Design the lower outer body of a robotic mower; it is also the bumper. It floats on the chassis: 10 mm lengthwise, 6 sideways, 4 up. Origin: ground under the drive axle, x toward the tail.

- Ball sockets, one 3.5 mm screw each: (-262,±131) at z 154, (105,±103) at z 170.
- Top shell, screwed from below: (-327,±99) (-196,±152) (-92,±113) (54,±88); allow 1 mm of scatter. Rear cover: (86,±30).
- Carrying grip, 3.9 mm screws: (143,±60), z 134.
- Magnet, 12 x 4, over (62,0), z 191.
- Wheels: radius 98, axle at z 98, y 138 to 178.
- Charging contacts: x -356 to -342, y ±14.5, z 96 to 116; the dock's fingers come from the front.
- Blades: radius 90 round (-126,0), set from z 20 to 60, and up to 64 when they ride over a bump. A guard of radius 96 travels with them and reaches 6 mm below them.

Stay within 620 x 400 mm. It meets walls at 0.43 m/s and, lifted by its rim, carries the 6 kg chassis. Sun, rain. 30,000 a year.

A bumper must pass on a knock from any side, so nose, flanks and tail are one piece. It is ASA, which stands sun, injection moulded with a 3 mm wall.

At nose and flanks the rim lies 50 mm above the ground, 14 mm below the blades' highest plane, and 90 mm outside them at the sides. At the lowest setting the blades run 30 mm below the rim, so the skirt does not screen them; the guard that travels with them must.

The wheel arches stand 12 mm ahead of the tyre at axle height, so about 2 mm remain when the body is pushed back its full 10. Slides form both arches and the nose window. At its inner edge the window is about 41 mm high and up to 72 wide, and it flares outward to lead in the dock's fingers.

Above the seam the wall steps inward and runs on as a 2.8 mm lap. This centres the top shell, so the cups for the shell's bosses can have 1 mm of play and the scatter does no harm.

Sockets, grip and magnet sit on bosses that hang from the skin. Their holes are blind, so none shows outside. Webs brace the two long grip bosses.

The model, in FreeCAD:

```python
"""Skirt. Bumper, wheel arches and tail in one; its lap runs on under the top shell and backs the vents in that shell's flanks."""

import math
import FreeCAD as App
import Part
from FreeCAD import Vector

BODY_WALL = 3
LAP_WALL = 2.8
SEAM_GAP = 0.4
SHOULDER = 13  # reach of the blend between flank and top
STATIONS = [
    ((-385, 0, 50), (-384, 0, 67), (-380, 0, 78), (-376, 0, 138), (-337, 0, 166), (-297, 0, 190)),
    ((-383, 38, 50), (-382, 38, 67), (-378, 38, 78), (-374, 38, 139), (-336, 39, 167), (-296, 40, 189)),
    ((-375, 79, 50), (-374, 79, 68), (-370, 78, 80), (-366, 76, 140), (-331, 78, 168), (-288, 76, 189)),
    ((-352, 120, 50), (-351, 120, 69), (-348, 118, 81), (-344, 114, 143), (-313, 100, 171), (-272, 82, 193)),
    ((-314, 155, 50), (-313, 154, 71), (-311, 151, 83), (-307, 145, 146), (-283, 118, 177), (-251, 83, 197.5)),
    ((-265, 174, 50), (-264, 173, 73), (-263, 169, 85), (-261, 162, 150), (-246, 127, 182), (-227, 85, 200)),
    ((-212, 179, 50), (-212, 178, 74), (-211, 174, 86), (-210, 165, 157), (-206, 131, 190), (-200, 88, 203)),
    ((-166, 180, 50), (-167, 178, 81), (-170, 173, 96), (-174, 162, 160), (-176, 130, 195), (-175, 90, 205)),
    ((-128, 180, 50), (-140, 176, 116), (-147, 167, 133), (-150, 154, 168), (-152, 127, 197), (-152, 90, 206)),
    ((-98, 180, 50), (-115, 173, 162), (-125, 154, 173), (-127, 138, 185), (-128, 111, 202), (-128, 82, 208)),
    ((-62, 180, 50), (-74, 170, 199), (-88, 141, 201), (-91, 125, 202), (-94, 100, 207), (-98, 73, 210)),
    ((-12, 179, 52), (-15, 168, 218), (-32, 135, 215), (-35, 117, 213), (-40, 95, 213), (-48, 70, 213)),
    ((44, 174, 57), (42, 165, 208), (25, 126, 218), (18, 109, 216), (9, 90, 216), (-2, 69, 216)),
    ((97, 162, 64), (92, 155, 180), (71, 107, 214), (58, 92, 216), (44, 76, 217), (27, 61, 217)),
    ((138, 136, 71), (132, 132, 158), (97, 78, 206), (80, 67, 213), (58, 55, 217), (37, 43, 219)),
    ((159, 82, 75), (151, 80, 150), (107, 41, 201), (86, 35, 212), (62, 29, 219), (39, 22, 221)),
    ((165, 0, 76), (156, 0, 148), (109, 0, 201), (88, 0, 212), (63, 0, 219), (40, 0, 221)),
]
TAIL = len(STATIONS) - 1
BONNET_DROP, BONNET_CREASE = 5, (1.87, 2.16)  # the sunken middle of the bonnet, and the stations between which it rises
SEAM = [(0, 76), (0.6, 76), (1.1, 73), (1.4, 62), (1.8, 48), (2.3, 48), (3.5, 50), (4.3, 54), (4.7, 44), (5.1, 31), (6.6, 31), (7, 37), (7.6, 39),
        (8.5, 26), (9.2, 17), (10, 15), (11, 15), (12, 12), (12.7, 12), (13.5, 16), (14.2, 19), (14.7, 38), (16, 41)]
LAP_EDGE = [(0, 92), (2, 88), (3, 94), (4.3, 116), (5.2, 116), (6.5, 96), (7.5, 76), (9, 44), (10, 38), (13, 38), (14, 42), (15, 55), (16, 59)]
SHELL_SCREWS = [(-327, 99), (-196, 152), (-92, 113), (54, 88)]
CUP_DEPTH, CUP_FLOOR = 14, 2.5
SHELL_PLAY = 1  # round the top shell's bosses and screws, for the scatter of two large mouldings; the lap centres the shell
ARCH = [(-94, 36), (-105, 66), (-110, 101), (-100, 155), (-66, 197), (-15, 210), (40, 199), (84, 169), (120, 153), (175, 146)]  # x, z
ARCH_ARCS = 16
ARCH_DEPTH = [(-125, 150), (60, 150), (100, 118), (135, 100), (180, 88)]  # x, y
NOSE_WINDOW, NOSE_X, NOSE_BEVEL = [(24, 92), (38, 121), (33, 133)], -374, 35  # y, z
INSERT_SCREW = (86, 30)
MAGNET_X, MAGNET_Z, MAGNET = (-257, 62), 191, (12, 4)  # the second place is this piece's magnet, in the tail; the first belongs to another piece
GRIP_Z = (111, 124, 134)
GRIP_SCREW = (143, 60)
GRIP_WEB = [(153.5, 134), (152, 148), (143, 158)]  # x, z
POSTS = [(-262, 131, 88), (105, 103, 104)]  # x, y, height of the foot
POST_HEIGHT = 52
SOCKET_HEIGHT = 14
CASE = (3.9, 16, 3.1, 4.4, 8.4)
TRIM = (3.5, 13, 2.8, 4, 7)
WALL_FILLET = 1.75
SEAT_FILLET = 0.4


def cached(function):
    """The function, with its earlier answers kept."""
    known = {}

    def answer(*key):
        if key not in known:
            known[key] = function(*key)
        return known[key]

    return answer


def peg(x, y, root, tip, d, draft=0.6):
    """A drafted boss or cored hole, d across at its tip, which is its low end."""
    length = root - tip
    return Part.makeCone(d / 2, d / 2 + length * math.tan(math.radians(draft)), length, Vector(x, y, tip))


def rod(x, y, z0, z1, d):
    return Part.makeCylinder(d / 2, z1 - z0, Vector(x, y, z0))


def set_in(points, inset):
    """Corners that run anticlockwise, with every side moved inward."""
    corners = [Vector(x, y, 0) for x, y in points]
    ends = [corners[-1], *corners, corners[0]]
    normals = [Vector(0, 0, 1).cross(b - a).normalize() for a, b in zip(ends, ends[1:])]
    return [p + (a + b) * (inset / (1 + a.dot(b))) for p, a, b in zip(corners, normals, normals[1:])]


def polygon(points):
    return Part.Face(Part.makePolygon([*points, points[0]]))


def rounded(corners, radius):
    """A closed outline with rounded corners."""
    arcs = []
    for k, p in enumerate(corners):
        a = (corners[k - 1] - p).normalize()
        b = (corners[(k + 1) % len(corners)] - p).normalize()
        half = a.getAngle(b) / 2
        reach = radius / math.tan(half)
        middle = (a + b).normalize() * (radius / math.sin(half) - radius)
        arcs.append((p + a * reach, p + middle, p + b * reach))
    edges = []
    for k, (start, middle, end) in enumerate(arcs):
        edges.append(Part.Arc(start, middle, end).toShape())
        edges.append(Part.makeLine(end, arcs[(k + 1) % len(arcs)][0]))
    return Part.Wire(edges)


def turned(profile, x=0, y=0):
    """A solid of revolution about an upright axis, through corners (r, z)."""
    return polygon([Vector(x + r, y, z) for r, z in profile]).revolve(Vector(x, y, 0), Vector(0, 0, 1), 360)


def flared(x, corners, radius, angle, reach):
    """An opening toward the front that has its corners at x; within reach of it, it widens outward by the angle."""
    grow = reach * math.tan(math.radians(angle))
    outlines = []
    for out, inset in ((-reach, grow), (reach, -grow), (80, -grow)):
        outlines.append(rounded([Vector(x - out, -p.x, p.y) for p in set_in(corners, inset)], radius))
    return Part.makeLoft(outlines, True, True)


def flipped(p):
    return Vector(p.x, -p.y, p.z)


def loop(points):
    """A closed smooth curve through points on one side and their mirror images, as a function of the point's number."""
    half = [Vector(*p) for p in points]
    p = half + [flipped(q) for q in half[-2:0:-1]]
    slopes = [Vector()] * len(p)
    for _ in range(14):
        for k in range(len(p)):
            slopes[k] = ((p[(k + 1) % len(p)] - p[k - 1]) * 3 - slopes[k - 1] - slopes[(k + 1) % len(p)]) / 4

    def at(u):
        k, t = math.floor(u), u % 1
        a, b = k % len(p), (k + 1) % len(p)
        return p[a] * ((1 + 2 * t) * (1 - t) ** 2) + slopes[a] * (t * (1 - t) ** 2) + p[b] * (t * t * (3 - 2 * t)) + slopes[b] * (t * t * (t - 1))

    return at


def along(table, u):
    """The value at u of a smooth curve through (u, value) that never overshoots."""
    rates = [0, *((b[1] - a[1]) / (b[0] - a[0]) for a, b in zip(table, table[1:])), 0]
    slopes = [2 * a * b / (a + b) if a * b > 0 else 0 for a, b in zip(rates, rates[1:])]
    k = min(sum(row[0] <= u for row in table), len(table) - 1) - 1
    (u0, a), (u1, b) = table[k : k + 2]
    t = (u - u0) / (u1 - u0)
    return a + (b - a) * t * t * (3 - 2 * t) + (u1 - u0) * t * (1 - t) * (slopes[k] * (1 - t) - slopes[k + 1] * t)


def steps(*spans):
    """Numbers from 0 on, through spans of (end, step)."""
    out = [0.0]
    for end, step in spans:
        start, count = out[-1], round((end - out[-1]) / step)
        out += [start + (end - start) * (k + 1) / count for k in range(count)]
    return out


BODY_STEPS = steps((0.8, 0.27), (1.8, 0.14), (2.3, 0.07), (2.6, 0.15), (4, 0.32), (5.4, 0.18), (10, 0.29), (13.8, 0.38), (15, 0.17), (TAIL, 0.33))
BODY_LINES = [loop(points) for points in zip(*STATIONS)]


@cached
def flank(u):
    """The skin at a station, from the inner crease over the shoulder to the edge of the opening in the top shell: a function of the distance, and its length."""
    _, outer, crease, corner, crown, edge = (line(u) for line in BODY_LINES)
    a, b = (corner + (p - corner).normalize() * SHOULDER for p in (crease, crown))
    arcs = [(crease, (crease + a) / 2, a), (a, corner, b), (b, crown, edge)]

    def point(v):
        k = min(int(v), 2)
        (p, q, r), t = arcs[k], v - k
        return p * (1 - t) ** 2 + q * (2 * t * (1 - t)) + r * t**2

    points = [point(k / 12) for k in range(37)]
    run = [0]
    for p, q in zip(points, points[1:]):
        run.append(run[-1] + (q - p).Length)

    def at(s):
        if s < 0:
            return crease - (outer - crease).normalize() * s
        k = min(sum(r <= s for r in run), 36) - 1
        return point((k + (s - run[k]) / (run[k + 1] - run[k])) / 12)

    return at, run[-1], run[22]


def skin_normal(u, s):
    at = flank(u)[0]
    return (at(s + 0.2) - at(s)).cross(flank(u + 0.02)[0](s) - flank(u - 0.02)[0](s)).normalize()


def skin(u, s, depth=0):
    """A point of the skin, or at a depth under it. Edges lean, for draft."""
    at, length, top = flank(u)
    s += 0.3 * depth
    rise = min(max((BONNET_CREASE[1] - abs(u)) / (BONNET_CREASE[1] - BONNET_CREASE[0]), 0), 1)
    fade = max(s - top, 0) / (length - top)
    drop = Vector(0, 0, BONNET_DROP * rise * rise * (3 - 2 * rise) * fade * fade * (2 - fade) / (0.1 + 0.9 * fade))
    return at(s) - drop - (skin_normal(u, s) * depth if depth else Vector())


def find(surface, x, y, starts):
    """The two parameters at which a surface lies over (x, y)."""
    def miss(start):
        p = surface(*start)
        return math.hypot(p.x - x, p.y - y)

    a, b = min(starts, key=miss)
    for _ in range(6):
        p = surface(a, b)
        da, db = (surface(a + 0.01, b) - p) * 100, (surface(a, b + 0.01) - p) * 100
        det = da.x * db.y - da.y * db.x
        a, b = a + ((x - p.x) * db.y - (y - p.y) * db.x) / det, b + ((y - p.y) * da.x - (x - p.x) * da.y) / det
    return a, b


@cached
def on_skin(x, y):
    """The point of the body's top over (x, y), and the normal there."""
    u, s = find(skin, x, y, [(k / 2, flank(k / 2)[1] * f) for k in range(2 * TAIL + 1) for f in (-0.4, 0.1, 0.4, 0.6, 0.8, 1) if f > 0.3 or k > 19])
    return Vector(x, y, skin(u, s).z), skin_normal(u, s)


def skin_z(x, y):
    return on_skin(x, y)[0].z


def ring(line):
    """A closed curve round the body through line(station), joined at the tail."""
    half = [line(u) for u in BODY_STEPS]
    points = half[:0:-1] + [flipped(p) for p in half[:-1]]
    curve = Part.BSplineCurve()
    curve.interpolate(Points=points, PeriodicFlag=True, Parameters=[-u for u in BODY_STEPS[:0:-1]] + BODY_STEPS)
    return Part.Wire([curve.toShape()])


def skin_lines(start, end, depth, count=8):
    """Lines between two borders on the skin, closer together toward both."""
    shares = [0.3 * k / count + 0.35 * (1 - math.cos(math.pi * k / count)) for k in range(count + 1)]
    return [lambda u, f=f: skin(u, start(u) + (end(u) - start(u)) * f, depth) for f in shares]


def faces_through(*runs):
    """Smooth faces through each run of lines, and a straight one from each run to the next."""
    straight = [[a[-1], lambda u, p=a[-1], q=b[0]: (p(u) + q(u)) / 2, b[0]] for a, b in zip(runs, runs[1:])]
    return [Part.makeLoft([ring(line) for line in run], False, False, False, 8).Faces[0] for run in [*runs, *straight] if len(run) > 1]


def blend(before, corner, after, reach):
    """Lines that round the corner between two straight faces; on a narrow face they reach less far."""
    def line(u, t):
        p = corner(u)
        a, b = (p + way * (reach / math.hypot(way.Length, 2 * reach)) for way in (before(u) - p, after(u) - p))
        return a * (1 - t) ** 2 + p * (2 * t * (1 - t)) + b * t**2

    return [lambda u, t=k / 3: line(u, t) for k in range(4)]


def closed(faces):
    shell = Part.Compound(faces)
    shell.sewShape()
    solid = Part.Solid(shell.Shells[0])
    if not solid.isValid():
        solid.fix(1e-7, 1e-7, 1e-7)
    return solid


def seam(u):
    return along(SEAM, u)


def skirt_skin():
    """Outer faces and inner faces, which meet at the rim and at the lap's edge."""
    rim, outer, crease = BODY_LINES[:3]

    def inside(line, before, after):
        def point(u):
            tangent = line(u + 0.02) - line(u - 0.02)
            a, b = ((q - p).cross(tangent).normalize() for p, q in ((before(u), line(u)), (line(u), after(u))))
            return line(u) - (a + b) * (BODY_WALL / (1 + a.dot(b)))
        return point

    lap = lambda u: along(LAP_EDGE, u)
    step = lambda u: seam(u) - SEAM_GAP
    root = lambda u: step(u) - BODY_WALL
    deep = BODY_WALL + 0.1
    wall = skin_lines(lambda u: 0, step, 0, 16)
    lining = skin_lines(lambda u: 0, lambda u: root(u) - BODY_WALL, BODY_WALL)
    on_lap = skin_lines(lambda u: step(u) + 2, lap, deep)
    under_lap = skin_lines(root, lap, deep + LAP_WALL)
    foot = inside(rim, lambda u: rim(u) * 2 - outer(u), outer)
    seat = blend(wall[-1], lambda u: skin(u, step(u), deep), on_lap[0], 1.5 * SEAT_FILLET)
    behind_crease = blend(foot, inside(outer, rim, crease), lining[0], WALL_FILLET)
    behind_seam = blend(lining[-1], lambda u: skin(u, root(u), BODY_WALL), under_lap[0], WALL_FILLET)
    out = faces_through([rim], [outer], wall, seat, on_lap, under_lap[-1:])
    return out + faces_through([rim], [foot], behind_crease, lining, behind_seam, under_lap)


def hanging(top, depth, z, d, side=90):
    """A boss from z up to a depth under the touching plane. Its seam faces the side where it runs into a wall or web."""
    point, normal = top
    boss = peg(point.x, point.y, point.z + 12, z, d).rotated(point, Vector(0, 0, 1), side)
    return boss.cut(Part.makeCylinder(3 * d + 20, 40, point - normal * depth, normal)).Solids[0]


def screw_seat(x, y):
    """Height at which a boss of the body stands in its cup."""
    return round(skin_z(x, y)) - CUP_DEPTH


def cups(places, depth, screw, play=0.3):
    """Cups that hang from a skin and take the bosses of the piece above: what is added, and what is cored out from above."""
    bore, hole = screw[4] + play, max(screw[3], screw[0] + play)
    walls, bores = [], []
    for x, y in places:
        seat = screw_seat(x, y)
        walls.append(hanging(on_skin(x, y), depth, seat - CUP_FLOOR, bore + 3.9))
        bores += [peg(x, y, skin_z(x, y) + 8, seat, bore), rod(x, y, seat - 4, seat + 1, hole)]
    return walls, bores


def pilot(x, y, mouth, end, screw):
    """A cored hole for a thread-forming screw, with its lead-in."""
    r = screw[2] / 2
    return turned([(0, mouth - 1), (r + 0.5, mouth - 1), (r + 0.5, mouth), (r + 0.06, mouth + 0.6), (r + 0.06 - (end - mouth) / 100, end), (0, end)], x, y)


def magnet_boss(top, depth, core):
    """A boss with the seat of a magnet: what is added, and what is cored out from below."""
    x, z, r, thick = top[0].x, MAGNET_Z, MAGNET[0] / 2, MAGNET[1]
    seat = [(0, z - 1), (r + 0.4, z - 1), (r + 0.4, z), (r + 0.08, z + 0.5), (r + 0.05, z + thick), (r - 0.8, z + thick), (r - 0.9 - core / 100, z + core), (0, z + core)]
    return hanging(top, depth, z, 2 * r + 3.5), turned(seat, x)


def grip_web(x, y):
    """The web between a grip's boss and the tail, thicker toward the top."""
    z0 = GRIP_Z[2]
    plate = polygon([Vector(a, y - 5, z) for a, z in ((x, z0), *GRIP_WEB)]).extrude(Vector(0, 10, 0))
    section = [Vector(x - 5, y + side * (1 + (z - z0) / 80), z) for side, z in ((-1, z0 - 10), (1, z0 - 10), (1, z0 + 30), (-1, z0 + 30))]
    return plate.common(polygon(section).extrude(Vector(25, 0, 0))).Solids[0]


def wheel_arch():
    """The opening of a wheel arch."""
    curve = Part.BSplineCurve()
    curve.interpolate([Vector(x, 60, z) for x, z in ARCH])
    p = curve.toShape().discretize(2 * ARCH_ARCS + 1)
    edges = [Part.Arc(p[k], p[k + 1], p[k + 2]).toShape() for k in range(0, 2 * ARCH_ARCS, 2)]
    corner = Vector(ARCH[-1][0], 60, ARCH[0][1])
    edges += [Part.makeLine(p[-1], corner), Part.makeLine(corner, p[0])]
    opening = Part.Face(Part.Wire(edges)).extrude(Vector(0, 200, 0))
    depth = [*ARCH_DEPTH, (ARCH_DEPTH[-1][0], 270), (ARCH_DEPTH[0][0], 270)]
    return opening.common(polygon([Vector(x, y, 0) for x, y in depth]).extrude(Vector(0, 0, 240))).Solids[0]


# Bosses under the skin and holes cored from below and above, on the left
lap = BODY_WALL + LAP_WALL / 2
walls, cored = cups(SHELL_SCREWS, lap, TRIM, SHELL_PLAY)
insert_walls, insert_bores = cups([INSERT_SCREW], BODY_WALL / 2, TRIM)
walls += insert_walls
cored += insert_bores
for x, y, foot in POSTS:
    z, depth = foot + POST_HEIGHT + SOCKET_HEIGHT, lap if x < 0 else BODY_WALL / 2
    walls.append(hanging(on_skin(x, y), depth, z, TRIM[4] + 1))
    cored.append(pilot(x, y, z, skin_z(x, y) - depth - 2.5, TRIM))
x, y = GRIP_SCREW
grip = hanging(on_skin(x, y), BODY_WALL / 2, GRIP_Z[2], CASE[4], 0)
walls.append(grip.fuse(grip_web(x, y)).removeSplitter())
cored.append(pilot(x, y, GRIP_Z[2], skin_z(x, y) - 4.5, CASE))

# The left half and its mirror image
half = closed(skirt_skin()).common(Part.makeBox(600, 200, 300, Vector(-400, 0, 0)))
half = half.multiFuse(walls).cut([*cored, wheel_arch()])
skirt = half.fuse(half.mirror(Vector(0, 0, 0), Vector(0, 1, 0)))

# The magnet's boss and the nose window, on the middle
boss, seat = magnet_boss(on_skin(MAGNET_X[1], 0), lap, 20)
nose = flared(NOSE_X, [*NOSE_WINDOW, *((-y, z) for y, z in NOSE_WINDOW[::-1])], 5, NOSE_BEVEL, 8)
skirt = skirt.fuse(boss).cut([seat, nose])

result = skirt
Part.show(result)
```
